Job: insulate the live clamping nut of a welding torch, and let a fitter turn that nut with a spanner.

The nut is a smooth brass cylinder, 32 mm across and 20 mm long. Measure from its rear face, + toward the weld. At the rear, the torch's insulating holder ends at +2 and has a 38.6 mm bore round the nut, with a floor at −2.5. In front, the torch neck wears an insulating sleeve, 20 mm across, that starts at +20.3. A metal ring, 27 mm across, is fixed on the sleeve from +24.5.

No straight path from outside to live metal may remain at either end. The part turns with the nut inside the holder. It sits some way behind the arc, so expect warmth, spatter and knocks, but no flame. We'll need 1,500 a year.

Both joints are closed by overlap. The jacket starts 2 mm behind the nut, which puts 4 mm of it inside the holder's bore. It ends at +24, so its 20.4 mm front hole covers 3.7 mm of the neck's sleeve. The 0.2 mm gap round the sleeve still points straight at the nut's front face, but the metal ring, 0.5 mm ahead of the jacket, covers it. At 38 mm outside it turns in the holder with 0.3 mm a side.

Phenolic laminate insulates, keeps its shape when warm and doesn't melt under spatter. It is turned from rod, as a mould for this one simple part isn't worth buying.

The bore is 32.1 mm, a thin gap for heat-cured epoxy. The bond covers about 2,000 mm² at 16 mm radius, so each 1 MPa of shear carries some 32 Nm.

Two flats, 36 mm across and 12 mm long, are milled at the front, where a spanner clears the holder. They still leave almost 2 mm of insulation over the nut. The front edge has a 2 mm chamfer.

The part in FreeCAD (millimetres):

```python
"""Nut jacket. The nut's rear face lies at z = 224, and +z points toward the weld."""

import FreeCAD as App
import Part
from FreeCAD import Vector

LEAD = 0.5  # lead-in chamfer
JACKET_D = 38
JACKET_START = 222
JACKET_END = 248
NUT_D = 32
NUT_END = 244
NECK_D = 18
JACKET_FLATS = (36, 12)
NECK_SLEEVE = 1

SLEEVE_D = NECK_D + 2 * NECK_SLEEVE


def turned(profile):
    """Revolves (radius, height) points about the z axis."""
    points = [Vector(r, 0, z) for r, z in profile]
    face = Part.Face(Part.makePolygon(points + points[:1]))
    return face.revolve(Vector(0, 0, 0), Vector(0, 0, 1), 360)


def spanner_flats(across, z0, z1):
    return [
        Part.makeBox(across / 2, 2 * across, z1 - z0, Vector(x, -across, z0))
        for x in (-across, across / 2)
    ]


def make_nut_jacket():
    jacket_r = JACKET_D / 2
    nut_r = (NUT_D + 0.1) / 2
    sleeve_r = (SLEEVE_D + 0.4) / 2
    inside = [
        (nut_r + LEAD, JACKET_START),
        (nut_r, JACKET_START + LEAD),
        (nut_r, NUT_END),
        (sleeve_r + LEAD, NUT_END),
        (sleeve_r, NUT_END + LEAD),
        (sleeve_r, JACKET_END - LEAD),
        (sleeve_r + LEAD, JACKET_END),
    ]
    outside = [
        (jacket_r - 2, JACKET_END),
        (jacket_r, JACKET_END - 2),
        (jacket_r, JACKET_START + LEAD),
        (jacket_r - LEAD, JACKET_START),
    ]
    part = turned(inside + outside)
    return part.cut(spanner_flats(JACKET_FLATS[0], JACKET_END - JACKET_FLATS[1], JACKET_END))


result = make_nut_jacket()
Part.show(result)
```
